- Holds one end of a drone's net bar, and slides out to drop it.
- Datum: middle of the link, distances inward along the pin.
- The link's tongue is 6 mm thick with a 5.5 mm eye, in a slot 8.4 mm wide. The pin runs in 4.3 mm bores on both sides.
- The outer bore is open to 15 mm beyond the link's middle.
- A lug's rear face at 62.6 mm stops the pin when shut.
- A spring from 57.6 to 17.6 mm pushes it outward with 6.5 to 11.5 N.
- A pull rod's bush, 4.5 mm across and 2 mm long, is screwed on top at 74.6 mm, its seat 3 mm above the axis. A hand stud is screwed on below at 66.6 mm, 3 mm under the axis. Both take M3.
- Loads: 132 N across the link; 365 N pull if this pin alone jams.
- Stroke 15.4 mm, outdoors, often left wet.
- Needed: 60 a year.

It must slide after standing wet, so it is stainless; 303 also turns and taps cleanly. It is turned in short lengths from the tip back, because a long 4 mm shank would bend away from the tool. The flats are then milled.

Across the 8.4 mm slot, 132 N bends the shank with 132 x 8.4 / 4 = 277 N mm, or 44 MPa. The tip reaches 10 mm past the link's middle. Its last 3 mm taper to 1.2 mm, so that it finds an eye that is slightly out of line.

An 8 mm head, 16 mm long, forms the shoulder that stops on the lug. Flats 6 mm apart seat the bush and the stud, with M3 threads 12 and 4 mm behind the shoulder.

An E-clip's groove takes the spring's push. A jam loads the pin hardest: 365 N, 4 mm off the axis, puts about 260 MPa into the shank in bending and tension, which can yield soft 303, as that is only sure to hold about 190 MPa. A bent pin may stick and keep the net from dropping, so the pin is turned from cold-drawn 303 bar with a proof stress of at least 350 MPa, which leaves about a third in hand.

CAD program (CadQuery, mm):

```python
"""Release pin. z = 0 is the head's shoulder, 62.6 mm inward of the link's middle; z runs outward to the tip, and the flats face along x."""

import cadquery as cq

PIN_D = 4  # turned from cold-drawn 303 bar with a proof stress of at least 350 MPa, as a jam puts 260 MPa into the shank
SPRING_FITTED = 40
CLIP_X, CLIP_T, CLIP_GROOVE = -17, 0.6, 3.2  # DIN 6799; CLIP_X and LUG_X count outward from the link's middle, along z
LUG_T = 5
LUG_X = CLIP_X - CLIP_T - SPRING_FITTED - LUG_T
PIN_TIP, PIN_POINT_D, PIN_POINT_L, PIN_HEAD_D, PIN_HEAD_L, PIN_FLAT, PIN_EYE = 10, 1.2, 3, 8, 16, 3, 12
FLAG_AT = 4
PIN_L, PIN_GROOVE = PIN_TIP - LUG_X, CLIP_X - CLIP_T - LUG_X  # from the head's shoulder

pin = (
    cq.Workplane("XZ")
    .polyline([
        (0, -PIN_HEAD_L),
        (PIN_HEAD_D / 2, -PIN_HEAD_L),
        (PIN_HEAD_D / 2, 0),
        (PIN_D / 2, 0),
        (PIN_D / 2, PIN_GROOVE - 0.05),
        (CLIP_GROOVE / 2, PIN_GROOVE - 0.05),
        (CLIP_GROOVE / 2, PIN_GROOVE + CLIP_T),
        (PIN_D / 2, PIN_GROOVE + CLIP_T),
        (PIN_D / 2, PIN_L - PIN_POINT_L),
        (PIN_POINT_D / 2, PIN_L),
        (0, PIN_L),
    ])
    .close()
    .revolve(360, (0, 0), (0, 1))
)
flats = cq.Workplane("XY").rarray(2 * PIN_FLAT + 4, 1, 2, 1).rect(4, PIN_HEAD_D).extrude(-PIN_HEAD_L)
holes = (
    cq.Workplane("YZ")
    .pushPoints([(0, -z) for z in (PIN_EYE, FLAG_AT)])
    .circle(1.5)
    .extrude(PIN_HEAD_D, both=True)
)

result = pin.cut(flats).cut(holes)
```
